The back half of a robot's column cover, which also carries two buttons. Heights are from the floor, other sizes from the neck's axis.

It meets the front half on a plane 10 mm behind the axis, from 264 to 890 mm high. Half width there: 83 mm up to 474 high, 79 at 581, 73 at 688, 65 at 795, 52 at 902. The front half's screw bosses end 2 mm ahead of the axis, at 69 mm to either side (325 high), 65 (575) and 50 (800), for 3.5 mm screws.

Inside, two blocks offer M4 threads 48 mm behind the axis, 19 mm to either side, at 448 and 707 high. A 60 mm wide mast and cables pass the floor; a 54 mm round collar foot passes the top. The cover's own foot stands down in an opening of the base, which reaches 84.5 mm to either side and 79.5 mm behind the axis.

An emergency stop (16.2 mm keyed hole, 30 mm mushroom) goes at 805, a 12 mm push button at 750. Screws only from behind. Wiped daily; 500 a year.

Ten screw points, two notches and two button seats in one curved cover call for an injection moulding. It is ABS with 3 mm walls, drawn backward, so its sides lean in by 2°.

All screws enter from behind, each down a deep well with a 9 mm bore and a 2.5 mm floor. Six wells reach 12 mm past the seam to the front half's bosses. Four stand on the blocks and carry the cover. The wells' roots are rounded by 0.75 mm where they meet the curved wall. Left open at the back, the wells would be pockets 15 to 49 mm deep that daily wiping can't clean. So a soft silicone plug closes each mouth, where the bore has grown to between 9.4 and 10.2 mm. It is 0.4 mm wider than its bore, to grip, and reaches 8 mm in from the lowest point of the rim, which keeps it clear of the screw's head. Its outer end lies flush with the cover's curve. A raised head would catch on the base, whose opening lifts past the cover with as little as 0.3 mm to spare. The mouths slant differently, so the plugs are moulded as a numbered set of ten. The program draws the cover alone; the plugs still need a drawing of their own before the cover is made. They go in after the last screw; for service a sharp hook pulls them out, and new ones go in.

Buttons need a flat panel, and the back is curved. Two round pads, 36 mm across, give them one at the same 3 mm thickness. The stop's hole has its key notch, so the button can't turn.

The notches for mast, cables and collar are open toward the seam. Their faces lean by 4° or more, so the mould's two halves can shut on each other there without scraping, and no side cores are needed.

CAD program (CadQuery, mm):

```python
"""Column rear. Six wells reach over the seam to the front shell's bosses, four stand on the bearing blocks."""

import math
import cadquery as cq

SIDES = (-1, 1)
Y = cq.Vector(0, 1, 0)
DRAFT = 2  # outer walls of mouldings
BOSS_DRAFT = 0.7
SHUT_OFF = 4  # sides of notches, where cavity and core shut on each other
WALL = 3  # moulded covers
BOSS_ROOT_R = WALL / 4
COLUMN = [(260, 83, 86, 78, 0.4), (367, 83, 86, 79, 0.4), (474, 83, 82, 79, 0.4), (581, 79, 75, 76, 0.42),
          (688, 73, 66, 69, 0.45), (795, 65, 55, 59, 0.5), (902, 52, 40, 43, 0.58)]
COLUMN_FOOT, COLUMN_TOP, COLUMN_EDGE_R = 264, 890, 9
COLUMN_ROOF = 14  # its fall from the seam
COLUMN_SEAM, COLUMN_BACK_FULLNESS = 10, 0.58
COLUMN_FLOOR, COLUMN_FOOT_R = 1.5, 6  # the floor's rise from the seam, and its edge, down in the base's socket
COLUMN_SCREWS = [(s * x, z) for s in SIDES for x, z in ((69, 325), (65, 575), (50, 800))]
COLUMN_JOINT, COLUMN_MOUNT_X = COLUMN_SEAM - 12, 19  # where wells and bosses meet
STOP_Y, STOP_Z, RELEASE_Y, RELEASE_Z, BUTTON_PAD_D = 62, 805, 67, 750, 36  # stop button and brake release, at hand height on the column's back
STOP_HOLE, STOP_NOTCH_W, STOP_NOTCH_H, RELEASE_HOLE = 16.2, 1.7, 17.9, 12.2  # IEC 60947-5-1, size 16 with its key notch
COLUMN_CLEAR = 4
COLUMN_WELL = 9
WELL_WALL, WELL_FLOOR = 2, 2.5
SPINE_W = 60
BLOCK_REAR = 48  # back face of the blocks in the spine
LIFT_RANGE = (-40, 160)
NUT_FLANGE_T = 4
CARRIAGE_Z = 500
CARRIAGE_H = 30
LOWER_H = 16
GUIDE_H = 30
MID_H = GUIDE_H  # both take the same bush
BUSH_FLANGE_T = 2
LOWER_Z = CARRIAGE_Z - NUT_FLANGE_T + LIFT_RANGE[0] - LOWER_H
MID_Z = CARRIAGE_Z + CARRIAGE_H + LIFT_RANGE[1] + BUSH_FLANGE_T
COLLAR_SPIGOT_D = 54


def tan(degrees):
    return math.tan(math.radians(degrees))


def mirrored(half):
    return half + [(-x, y) for x, y in reversed(half)]


def pegs(places, way, d, length, draft=BOSS_DRAFT):
    """Drafted bosses, wells or pins: d across at each place, growing along way."""
    return cq.Workplane().newObject([
        cq.Solid.makeCone(d / 2, d / 2 + length * tan(draft), length, cq.Vector(*place), way) for place in places
    ])


def at_y(y, points):
    return [(x, y, z) for x, z in points]


def column_section(z, half, depth, seam):
    """The column's outline from the seam to the back."""
    rise, full = depth - seam, COLUMN_BACK_FULLNESS
    flank = [(half, seam), (half - rise * full * tan(DRAFT), seam + rise * full), (half * full, seam + rise), (0, seam + rise)]
    right = [cq.Vector(x, y, z) for x, y in flank]
    left = [cq.Vector(-x, y, z) for x, y in reversed(flank)]
    return cq.Wire.assembleEdges([cq.Edge.makeBezier(right), cq.Edge.makeBezier(left), cq.Edge.makeLine(left[-1], right[0])])


def column_half(inset):
    """The rear half's outer form, or with inset a room in it, which runs out past the seam."""
    seam = COLUMN_SEAM - bool(inset)
    floor = [(y, COLUMN_FOOT + inset + (y - COLUMN_SEAM) * tan(COLUMN_FLOOR)) for y in (0, 100)]
    roof = [(y, COLUMN_TOP - inset - (y - COLUMN_SEAM) * tan(COLUMN_ROOF)) for y in (100, 0)]
    sections = [column_section(z, width - inset, rear - inset, seam) for z, width, _, rear, _ in COLUMN]
    half = cq.Workplane(obj=cq.Solid.makeLoft(sections)).intersect(
        cq.Workplane("YZ").polyline(floor + roof).close().extrude(100, both=True)
    )
    for end, radius in ((">Z", COLUMN_EDGE_R), ("<Z", COLUMN_FOOT_R)):
        half = (
            half.faces(end).edges()
            .filter(lambda edge: edge.Length() > 1 and abs(edge.Center().y - seam) > 1)
            .fillet(radius - inset)
        )
    return half


def column_notches():
    """Ways through the roof for the collar's spigot, and through the floor for the spine and the cables. The floor notch's sides lean out toward the seam."""
    reach, half, boss = BLOCK_REAR + 12, SPINE_W / 2 + 0.3, COLLAR_SPIGOT_D / 2 + 0.4
    seam = COLUMN_SEAM - 1
    floor = (
        cq.Workplane("XY", origin=(0, 0, COLUMN_FOOT - 6))
        .polyline(mirrored([(half + (reach - seam) * tan(SHUT_OFF), seam), (half, reach)])).close()
        .extrude(WALL + 10)
    )
    roof = cq.Workplane("XY", origin=(0, 0, COLUMN_TOP - 10)).circle(boss).extrude(16)
    return floor.add(roof)


COLUMN_MOUNTS = [(s * COLUMN_MOUNT_X, z) for s in SIDES for z in (LOWER_Z + LOWER_H / 2, MID_Z + MID_H / 2)]
COLUMN_WELLS = ((COLUMN_JOINT, COLUMN_SCREWS, COLUMN_CLEAR), (BLOCK_REAR, COLUMN_MOUNTS, 5))  # foot, places, hole


def button_pads(inset):
    """Two flat pads on the column's back, or with inset the room behind them."""
    return pegs([(0, STOP_Y - inset, STOP_Z), (0, RELEASE_Y - inset, RELEASE_Z)], -Y, BUTTON_PAD_D - 2 * inset, 14 - inset, draft=8)


room = column_half(WALL)
for foot, places, _ in COLUMN_WELLS:
    room = room.cut(pegs(at_y(foot, places), Y, COLUMN_WELL + 2 * WELL_WALL, 90))
# The edges where wells meet the curved wall
room = (
    room.faces("%CONE").edges()
    .filter(lambda edge: edge.geomType() != "LINE" and edge.BoundingBox().ylen > 0.1)
    .fillet(BOSS_ROOT_R)
)
room = room.union(button_pads(WALL))

shell = (
    column_half(0)
    .union(button_pads(0))
    .cut(room)
    .cut(column_notches())
    .union(pegs(at_y(COLUMN_JOINT, COLUMN_SCREWS), Y, COLUMN_WELL + 2 * WELL_WALL, 12))
)
for foot, places, hole in COLUMN_WELLS:  # a silicone plug closes each mouth, flush with the cover
    shell = shell.cut(pegs(at_y(foot + WELL_FLOOR, places), Y, COLUMN_WELL, 90))
    shell = shell.cut(cq.Workplane("XZ", origin=(0, foot, 0)).pushPoints(places).circle(hole / 2).extrude(-WELL_FLOOR))

release = cq.Workplane("XZ", origin=(0, RELEASE_Y, RELEASE_Z)).circle(RELEASE_HOLE / 2).extrude(WALL)
notch_h = STOP_NOTCH_H - STOP_HOLE / 2
stop = (
    cq.Workplane("XZ", origin=(0, STOP_Y, STOP_Z))
    .circle(STOP_HOLE / 2).extrude(WALL)
    .union(
        cq.Workplane("XZ", origin=(0, STOP_Y, STOP_Z))
        .center(0, notch_h / 2).rect(STOP_NOTCH_W, notch_h).extrude(WALL)
    )
)

result = shell.cut(release).cut(stop)
```
